On each end of a toy gearmotor's shaft sits a crank that drives one leg of a walking robot.

Requirements, measured from the shaft's end face, outward positive:

- Shaft: 5.4 mm across, with two flats 3.6 mm apart over its last 8 mm. It is parallel, and its 1.8 mm core hole takes an ST2.2 screw.
- Leg pin: steel, 2.8 mm, knurled to 2.95 mm where it sits, with a 4.2 x 0.8 mm head at the inner end. It stands 7 mm from the shaft's axis and is pressed in before packing.
- The leg sweeps the outer side; its inner face is at +1.7 mm.
- A motor clamp, nowhere nearer than 7.5 mm to the shaft's axis, reaches to -5.8 mm; only its feet and screw bosses, over 12 mm from the axis, stand further out. A flat plate stands 11.95 mm from the axis.
- Torque: 0.04 N m with the legs held still.
- Worst load: a child lifts the robot by a foot, 5 N sideways, 48.5 mm from the pin.
- Pupils push it on by hand with no more than 80 N.

Output: 100,000 a year.

The foot used as a handle governs here, not the motor. It tilts the pin with 5 x 48.5 = 243 N mm. A pin boss 5.8 mm long, gripping over 5.5 mm, keeps the peak pressure at 17 MPa, against about 30 MPa for PP. Ribs 1.5 mm thick tie the boss to the hub. PP also stretches over a knurl without cracking.

The body is a disc 22 mm across and 4.5 mm wide, 0.95 mm clear of the plate. It has four equal pin bosses, of which one facing a flat of the shaft takes the pin, and a shallow groove round the rim that needs two slides in the mould.

The shaft's socket is 7.8 mm deep. It has its tight size, 5.3 mm, only at the floor and opens toward the mouth, so the mould's draft helps a child start it. A countersunk screw holds it on, with its head 0.1 mm below the face that the leg sweeps. That face stops 0.3 mm short of the leg.

The model, in CadQuery:

```python
"""Crank. A grooved pulley that serves as a crank. Its outer face is z = 0; the hub points to -z."""

import math
import cadquery as cq

SCREW_HOLE = 2.4
LEAD_IN = 0.3
DRAFT, FINE_DRAFT = 1, 0.6
SHAFT_FLATS = 3.6
SHAFT_L = 36.8
FLAT_L = 8
CRANK_R, PULLEY_D, PULLEY_W, PULLEY_FACE = 7, 22, 4.5, 19.8
PULLEY_GROOVE, PULLEY_LIP, PULLEY_RIM, PULLEY_WEB = 0.8, 0.9, 1.9, 1.5
HUB_D, HUB_BORE, PIN_BOSS_D, PIN_BOSS_L, PIN_RIB_T = 7.6, 5.3, 5.2, 5.8, 1.5
JOURNAL_SEAT = 2.75
FLAT_HEAD_D, FLAT_HEAD_RIM, FLAT_HEAD_SINK = 3.8, 0.2, 0.1  # ISO 7050 ST2.2, under the face that the leg sweeps


def tan(degrees):
    return math.tan(math.radians(degrees))


def flatted(diameter, across, z):
    """A circle with two flats, which face along x."""
    r, x = diameter / 2, across / 2
    y = math.sqrt(r**2 - x**2)
    return (
        cq.Workplane("XY", origin=(0, 0, z))
        .moveTo(x, -y)
        .lineTo(x, y)
        .threePointArc((0, r), (-x, y))
        .lineTo(-x, -y)
        .threePointArc((0, -r), (x, -y))
        .close()
    )


def widening(length):
    """How much a drafted pin or shaft gains in diameter over this length."""
    return 2 * length * tan(FINE_DRAFT)


def turned(points):
    """A body turned about z from its (radius, z) profile."""
    return cq.Workplane("XZ").polyline(points).close().revolve(360, (0, 0, 0), (0, 1, 0))


def at_pins(body):
    return cq.Workplane("XY").polarArray(CRANK_R, 0, 360, 4).eachpoint(lambda loc: body.val().moved(loc))


HUB_FLOOR, SOCKET_L = PULLEY_FACE - SHAFT_L / 2, FLAT_L - 0.2  # the screw draws the floor onto the shaft's end
HUB_L = HUB_FLOOR + SOCKET_L

rim, inner = PULLEY_D / 2, PULLEY_D / 2 - PULLEY_RIM
lip, web_top = PULLEY_LIP, -(PULLEY_W - PULLEY_WEB) / 2
rim_fillet = 0.4
crank = (
    cq.Workplane("XZ")
    .moveTo(0, 0)
    .lineTo(HUB_D / 2 - 0.2, 0)
    .lineTo(HUB_D / 2, web_top)
    .lineTo(inner - 0.3, web_top)
    .lineTo(inner, 0)
    .lineTo(rim - rim_fillet, 0)
    .tangentArcPoint((rim, -rim_fillet), relative=False)
    .lineTo(rim, -lip)
    .threePointArc((rim - PULLEY_GROOVE, -PULLEY_W / 2), (rim, lip - PULLEY_W))
    .lineTo(rim, rim_fillet - PULLEY_W)
    .tangentArcPoint((rim - rim_fillet, -PULLEY_W), relative=False)
    .lineTo(inner, -PULLEY_W)
    .lineTo(inner - 0.3, web_top - PULLEY_WEB)
    .lineTo(HUB_D / 2, web_top - PULLEY_WEB)
    .lineTo(HUB_D / 2 - 0.2, -HUB_L)
    .lineTo(0, -HUB_L)
    .close()
    .revolve(360, (0, 0, 0), (0, 1, 0))
)

boss = turned([
    (0, 0),
    (PIN_BOSS_D / 2 - 0.05, 0),
    (PIN_BOSS_D / 2, -PULLEY_W / 2),
    (PIN_BOSS_D / 2 - 0.1, -PIN_BOSS_L),
    (0, -PIN_BOSS_L),
])
crank = crank.union(at_pins(boss))

# Ribs tie the bosses to the hub against a side load on the foot
for end in (-LEAD_IN, -PIN_BOSS_L):
    rib = (
        cq.Workplane("XY", origin=(0, 0, -PULLEY_W / 2))
        .rect(2 * CRANK_R, PIN_RIB_T)
        .extrude(end + PULLEY_W / 2, taper=DRAFT)
    )
    crank = crank.union(rib).union(rib.rotate((0, 0, 0), (0, 0, 1), 90))

seat = turned([
    (0, 0),
    (JOURNAL_SEAT / 2, 0),
    (JOURNAL_SEAT / 2, LEAD_IN - PIN_BOSS_L),
    (JOURNAL_SEAT / 2 + LEAD_IN, -PIN_BOSS_L),
    (0, -PIN_BOSS_L),
])
crank = crank.cut(at_pins(seat))

# Socket for the TT output shaft, 5.4 with flats 3.6 apart; it has its size at the floor and opens to the mouth
mouth = flatted(HUB_BORE + widening(SOCKET_L), SHAFT_FLATS + widening(SOCKET_L), -HUB_L)
crank = crank.cut(mouth.extrude(SOCKET_L, taper=FINE_DRAFT))
lead_in = flatted(HUB_BORE + 2 * LEAD_IN, SHAFT_FLATS + 2 * LEAD_IN, -HUB_L)
crank = crank.cut(lead_in.extrude(LEAD_IN, taper=45))

# Countersunk screw hole, 90 degrees
head_r, head_z = FLAT_HEAD_D / 2 + 0.1, 0.1 - FLAT_HEAD_SINK - FLAT_HEAD_RIM
screw = turned([
    (0, 0),
    (head_r, 0),
    (head_r, head_z),
    (SCREW_HOLE / 2, head_z - (head_r - SCREW_HOLE / 2)),
    (SCREW_HOLE / 2, head_z - HUB_FLOOR),
    (0, head_z - HUB_FLOOR),
])
crank = crank.cut(screw)

result = crank
```
